People who reach into a machine must be warned that a small motor's side gets hot. The warning goes on one flat side of its moulded resin housing, a field of 44 x 29 mm, and must be readable from 0.4 m. Motors stand close together, so it may add no more than 0.3 mm to the side. It has to stay on a warm surface for the motor's life.

A warning sign is a triangle, so the label is cut to that shape and needs no background. At the usual 1 mm of sign height for 40 mm of distance, 0.4 m asks for 10 mm. A side of 14.5 mm gives 12.2 mm of height once the corners are rounded, and fits the flat field with room for placing it by hand.

A plain yellow triangle doesn't tell anyone that the side is hot. So the black border and the hot-surface symbol of ISO 7010, W017, are screen-printed on the film before it is cut, in a UV-cured ink that stands warmth, oil and rubbing. Inside a yellow edge of 0.5 mm the border is 11 mm high, still more than the 10 mm asked.

I use yellow PET film with an adhesive back, which stands the warmth of the housing. At 0.15 mm it takes half the thickness allowed, and the ink adds only about 0.01 mm. A steel-rule die cuts the outline, and the corners have R0.4 so that they do not lift as sharp points would.

The model, in build123d:

```python
"""Heat label."""

import math
from build123d import *

LABEL_SIDE = 14.5
LABEL_T = 0.15  # film and adhesive; the black print, W017, isn't modelled


def polar(radius, angle):
    return radius * math.cos(math.radians(angle)), radius * math.sin(math.radians(angle))


def outline(corners):
    """A face through corners (x, y, radius)."""
    face = Face(Wire.make_polygon([(x, y, 0) for x, y, _ in corners]))
    for x, y, radius in corners:
        if radius:
            face = face.fillet_2d(radius, [face.vertices().sort_by_distance((x, y, 0))[0]])
    return face if face.normal_at().Z > 0 else -face


def label_corners():
    return [(*polar(LABEL_SIDE / math.sqrt(3), a), 0.4) for a in (90, 210, 330)]


with BuildPart() as label:
    extrude(outline(label_corners()), LABEL_T)

result = label.part
```
